Where a humanoid figure's neck enters her chest, three painted shells meet and leave visible joints. We want a collar that covers the hole's edge and the ends of those joints.

The neck is a 68 mm cylinder that turns 45° each way. It passes a 72 mm hole in the chest's flat top. Measured from the neck's axis, the flat reaches 53 at the back and more elsewhere. When the head nods, chin and hair come down to 22 above the flat, so stay under 20.

The collar must lift off without tools once the head is removed. It bears no load. It is seen from close by through glass, in sunlight, and matches glossy white shells. One per figure, 30 figures a year.

With no load and tool-free removal, a loose ring that rests by its own weight is enough. No screw or clip would add anything.

The bore is 69.5, so a centred ring leaves the turning neck 0.75 mm all round. Only the neck keeps a loose ring in its place. With a bore of 72, the same as the hole below, it could slide 2 mm, until it touched the neck, and would then bare up to 2 mm of the flat on one side, with the hole's edge and any joint that ends there. At 69.5 it can slide only 0.75, and still laps the hole's edge by 0.5. Outside it is 100 across. It covers 14 mm of the flat all round, with the ends of the joints, and stays 3 inside the flat's edge at the back. At 11 high it reads as a collar and keeps well below the nodding head. The upper outer edge has a 4 mm radius, which takes paint better than a sharp one.

It is printed in resin, then sanded and painted: a fine surface to start from, and no mould to pay for at 30 a year.

CAD program (build123d, mm):

```python
"""Neck ring."""

import math
from build123d import *

ADD = Mode.ADD
NECK_D = 68


def outline(corners):
    """The face inside corners (x, y) or (x, y, radius)."""
    points, path = [Vector(c[0], c[1]) for c in corners], []
    for k, corner in enumerate(corners):
        p, r = points[k], corner[2] if len(corner) > 2 else 0
        a, b = (points[k - 1] - p).normalized(), (points[(k + 1) % len(points)] - p).normalized()
        half = math.radians(a.get_angle(b)) / 2
        path.append((p + a * (r / math.tan(half)), p + (a + b).normalized() * (r / math.sin(half) - r), p + b * (r / math.tan(half))) if r else (p,))
    edges = []
    for here, following in zip(path, path[1:] + path[:1]):
        if len(here) == 3:
            edges.append(Edge.make_three_point_arc(*here))
        if (following[0] - here[-1]).length > 1e-6:
            edges.append(Edge.make_line(here[-1], following[0]))
    return Face(Wire(edges))


def turned(profile, at=Location(), mode=ADD):
    """A profile of (radius, z) turned about the z axis of at."""
    revolve(at * (Plane.XZ * outline(profile)), Axis(at.position, Plane(at).z_dir), mode=mode)


with BuildPart() as ring:
    turned([(NECK_D / 2 + 0.75, 0), (50, 0), (50, 11, 4), (NECK_D / 2 + 0.75, 11)])  # close to the neck, which keeps it over the hole's edge

result = ring.part
```
